A wing nacelle hangs on two side plates; this one also carries two tilt servos, 24 a year, outdoors. In mm aft of the wing's leading edge and above its chord line, a 33 square spar passes at (147, 16), a 12 tube at (300, 12), and plugs of 16 x 30 at (180, 14) and 22 x 12 at (27, 0); servos of 65 x 30 with M4 holes at 73 x 17 centre on (82.5, 12) and (232.5, 14). M5 axle screws at (5, 42) and (493, -7) bring half of 197 N and 145 N of thrust, and flush M3 screws enter cross posts at (36, 52.5), (249, 40), (449, 10), (55, -18), (317, -26), (136, 37.5) and (158, 37.5).

All the interfaces are holes in one plane, so a laser-cut plate of 2.5 mm 6061 suits, with the screw holes drilled and countersunk in a jig.

The outline is a shallow truss: about 82 mm deep at the spar, where both thrusts are carried, and tapering to the axles. The rear thrust works hardest. Even with no help from the 12 mm tube, it gives 72.5 N × 289 mm = 21 N m near the front of the rear servo's opening. That is about 16 MPa in the strips that remain, before their own bending, and 6061 would bear several times as much. That leaves room to cut windows wherever no screw or unit needs the metal.

The spar opening has 0.3 mm of play across and 0.6 mm in height. The servo openings are 0.6 mm over size, since the screws locate the servos.

Space behind the spar is tight. Only about 8 mm of metal stands between the spar's opening and the large plug's, and less than 6 mm between the plug's opening and the nearest screw holes of the rear servo. I accept that, as the strips above and below carry the load.

CAD program (build123d, mm):

```python
"""Servo plate. Its x runs aft from the wing's leading edge and its y up from the chord line; the constants' names call them Y and Z. One plate carries the tilt servos, the other the controllers, whose fins stand in the air that passes through"""

import math
from build123d import *

FIT = 0.3
SPAR_Y, SPAR_Z, REAR_SPAR_Y, REAR_SPAR_Z = 147, 16, 300, 12
INNER_SPAR = (33, 1.3)
REAR_SPAR = (12, 0.9)
POWER_WAY, SIGNAL_WAY = (180, 14, 16, 30, 16), (27, 0, 22, 12, 10)  # y, z, width, height and length of the plugs at root and nacelle
PLATE_T = 2.5
PLATE = [(-9, 55.5, 13), (150, 59, 500), (507, 5, 11), (507, -21, 10), (440, -34, 30), (30, -21, 30), (-9, -6, 15)]  # corners and radii
PLATE_WINDOWS = [[(314, 26, 5), (314, -19, 5), (382, 16, 5)], [(328, -20, 4), (438, -24, 6), (438, 6, 6), (396, 14, 6)],
                 [(168, -20, 3), (305, -24, 3), (305, -11, 3), (168, -8, 3)], [(70, -17, 3), (132, -19, 3), (132, -9, 3), (70, -9, 3)],
                 [(447, -23, 5), (480, -17, 5), (480, 2, 5), (447, 2, 5)], [(8, 11, 2), (38, 11, 2), (38, 29, 3)]]
TOP_POST_YS = (36, 250, 450)
BELLY_POST_YS = (55, 317)
SERVO_PLATE_SLOTS = [((76, 37), (122, 37), 9), ((282, 3), (282, 22), 12), ((204, 37), (228, 37), 6.5)]
POST = 8
SPAR_POST = (30, 10)
SPAR_POST_SCREW_YS = (-11, 11)
PIVOTS = ((5, 42), (493, -7))
TILT_SERVOS = ((100, 12), (250, 14))
TILT_SERVO, TILT_SERVO_AXIS, TILT_SERVO_HOLES = (65, 30, 55.5), 15, (73, 17)
ESC_PLACES = ((82, 17.5), (246, 9.5))
ESC_PITCH = 66
X = Vector(1, 0, 0)
Z = Vector(0, 0, 1)
CUT = Mode.SUBTRACT


def at(origin, z=Z, x=None):
    return Location(Plane(origin, x_dir=x, z_dir=z))


def grid(dx, dy, x=0, y=0):
    return [(x + a * dx / 2, y + b * dy / 2) for a in (-1, 1) for b in (-1, 1)]


def holes(points, d):
    """Round holes in the open sketch."""
    with Locations(*points):
        Circle(d / 2, mode=CUT)


def slot(a, b, width, mode=CUT):
    with Locations(((a[0] + b[0]) / 2, (a[1] + b[1]) / 2)):
        SlotCenterToCenter(math.dist(a, b), width, rotation=math.degrees(math.atan2(b[1] - a[1], b[0] - a[0])), mode=mode)


def rounded(corners):
    """A face through corners (x, y, radius)."""
    face = Face(Wire.make_polygon([c[:2] for c in corners]))
    for x, y, radius in corners:
        if radius:
            face = face.fillet_2d(radius, [face.vertices().sort_by_distance((x, y, 0))[0]])
    return face if face.normal_at().Z > 0 else -face


def on_edge(k, y):
    """The place at y on the side plates' edge from corner k to the next; Z points out and X across the nacelle."""
    (y0, z0, _), (y1, z1, _) = PLATE[k], PLATE[k + 1]
    return at((0, y, z0 + (z1 - z0) * (y - y0) / (y1 - y0)), (0, z0 - z1, y1 - y0), X)


TOP_POSTS = [on_edge(int(y > PLATE[1][0]), y) for y in TOP_POST_YS]
BELLY_POSTS = [on_edge(4, y) for y in BELLY_POST_YS]
POSTS = [place * Pos(0, 0, -POST / 2) for place in TOP_POSTS + BELLY_POSTS]
SPAR_POST_Z = SPAR_Z + (INNER_SPAR[0] + SPAR_POST[1]) / 2
POST_ENDS = [(place.position.Y, place.position.Z) for place in POSTS] + [(SPAR_Y + y, SPAR_POST_Z) for y in SPAR_POST_SCREW_YS]
ESC_SCREWS = [(y + s * ESC_PITCH / 2, z) for y, z in ESC_PLACES for s in (-1, 1)]
TILT_SERVO_MIDDLES = [(y + TILT_SERVO_AXIS - TILT_SERVO[0] / 2, z) for y, z in TILT_SERVOS]
TILT_SERVO_SCREWS = [p for middle in TILT_SERVO_MIDDLES for p in grid(*TILT_SERVO_HOLES, *middle)]
servo_side = True

outside = at((0, 0, PLATE_T)) if servo_side else at((0, 0, 0), -Z, X)
with BuildPart() as plate:
    with BuildSketch():
        add(rounded(PLATE))
        with Locations((SPAR_Y, SPAR_Z)):
            Rectangle(INNER_SPAR[0] + FIT, INNER_SPAR[0] + 2 * FIT, mode=CUT)
        holes([(REAR_SPAR_Y, REAR_SPAR_Z)], REAR_SPAR[0] + 0.3)
        holes(PIVOTS, 5.3)
        for y, z, width, high, _ in (POWER_WAY, SIGNAL_WAY):
            with Locations((y, z)):
                Rectangle(width + FIT, high + FIT, mode=CUT)
        add([rounded(window) for window in PLATE_WINDOWS], mode=CUT)
        if servo_side:
            with Locations(*TILT_SERVO_MIDDLES):
                RectangleRounded(TILT_SERVO[0] + 0.6, TILT_SERVO[1] + 0.6, 1.5, mode=CUT)
            holes(TILT_SERVO_SCREWS, 4.2)
            for window in SERVO_PLATE_SLOTS:
                slot(*window)
    extrude(amount=PLATE_T)
    with Locations(*[Pos(*p) * outside for p in POST_ENDS + ([] if servo_side else ESC_SCREWS)]):
        CounterSinkHole(1.7, 3.4, counter_sink_angle=90)

result = plate.part
```
